A spraying drone has two small wheels on which one person pushes it across a yard at walking pace. Please design the hub.

Measure from the wheel's middle plane. The hub turns on a fixed stainless axle, 8 mm in diameter, between two fork faces 17 mm to either side. A rubber tyre, 98 mm across, is bonded round it; the tyre's seat is 22 mm wide, 54 mm across in the middle and 53.6 mm at its edges.

With the tank full and the tail lifted, each wheel carries about 100 N; allow 300 N for a kerb. Nobody will grease it, and mud and fertiliser will reach the axle. We need 1,200 a year.

At walking pace and 300 N, a plastic bore can run straight on the stainless axle, with no bearing to rust. PA6 slides well enough dry, and unfilled it has no glass to wear the axle. The bore narrows towards its middle, so at first only the middle bears on the axle. Taking just 8 x 5 mm there, the kerb load is 7.5 MPa, which PA6 still stands, and wear then spreads it over more of the length.

The nave is 33.2 mm long, which leaves 0.4 mm to each fork face and keeps the wheel upright. Its bore is 8.2 mm in the middle and opens to 8.5 mm at the ends. That is the moulding's draft, and it allows for some swelling in the wet.

A plain 3 mm web joins nave and rim. Spokes would save a few grams and collect mud. The rim is 22 mm wide and 2.1 to 2.5 mm thick, close to the web, so the moulding cools evenly. It tapers both ways from the middle, as the tyre's seat does, and the two mould halves draw off to either side.

CAD program (CadQuery, mm):

```python
"""Wheel hub."""

import cadquery as cq

AXLE_D = 8
RIM_D = 54
RIM_W = 22
BRACKET_H = 20
BRACKET_WALL = 3

RIM = [(RIM_D - 0.4, RIM_W / 2), (RIM_D, 1)]  # the tyre is bonded to it

nave = BRACKET_H - BRACKET_WALL - 0.4
# corners (diameter, place along the axis)
side = [(AXLE_D + 0.52, nave), (13.4, nave), (14.2, 1.5), (RIM_D - 5, 1.5), (RIM_D - 4.6, RIM_W / 2), *RIM]
profile = [(AXLE_D + 0.2, 0), *side, *((d, -z) for d, z in reversed(side))]

hub = (
    cq.Workplane("XZ")
    .polyline([(d / 2, z) for d, z in profile])
    .close()
    .revolve(360, (0, 0, 0), (0, 1, 0))
)
# the web runs into the nave and the rim on both sides
hub = (
    hub.edges("%CIRCLE")
    .filter(lambda e: abs(abs(e.Center().z) - 1.5) < 0.01)
    .fillet(1)
)

result = hub
```
